A small gearmotor's output shaft is moulded in two plastic halves, because a gear has to spin between them on the same axis; this piece joins the halves for good, sets their distance, and is the axle for that gear. From the gearbox's middle plane, the gear needs the stretch from -1.4 to 5.1 mm and turns at 600 rpm relative to the shaft, in grease, under about 5 N. Each half has a 7.2 mm journal at 8 to 10.5 mm, then a flatted end only 3.6 mm thick, narrowing to 3.4, with a hole in its tip that leaves room up to 15.4 mm. A wheel on one end bends the shaft with about 98 N mm at the journal and 95 where the flats begin. Wheels are pressed on with about 95 N along the axis. Quantity: 80,000 a year.

Plastic alone is weakest where the flats begin, so the steel has to reach past that point on both sides. At 3 mm all the way it would leave only 0.3 mm of plastic at the flats. I therefore step it: a 3 mm body 18 mm long, a 1 mm cone, and 1.9 mm tips that leave about 0.8 mm. Carrying the whole moment alone, a tip sees 95/0.67 = 140 MPa, easy for this steel.

The overall length of 28.8 mm sets the distance between the halves, because each end stands on the floor of its seat. It also takes the pressing force from one half to the other.

Cold heading from wire forms a tip at each blow and wastes almost nothing, which suits 80,000 a year. A straight knurl on the tips bites into the plastic. The body's middle is ground, as the gear runs on it. Both ends are chamfered 0.2 mm to find their holes.

The part in CadQuery (millimetres):

```python
"""Core pin. Joins the two halves of the output shaft, sets their distance and carries the wheel's moment; the second gear runs on its middle."""

import cadquery as cq

CORE_PIN_D, CORE_PIN_BODY, CORE_PIN_TIP_D, CORE_PIN_L = 3, 18, 1.9, 28.8  # its tips reach through the journals into the flatted ends
CORE_PIN_CONE = 1
RUN = 0.2

body, tip = CORE_PIN_D / 2, CORE_PIN_TIP_D / 2
step, end = CORE_PIN_BODY / 2, CORE_PIN_L / 2

# the straight knurl on each tip is made but not drawn
pin = (
    cq.Workplane("XZ")
    .polyline([
        (0, -end), (tip - RUN, -end), (tip, -end + RUN), (tip, -step - CORE_PIN_CONE), (body, -step),
        (body, step), (tip, step + CORE_PIN_CONE), (tip, end - RUN), (tip - RUN, end), (0, end),
    ])
    .close()
    .revolve(360, (0, 0, 0), (0, 1, 0))
)

result = pin
```
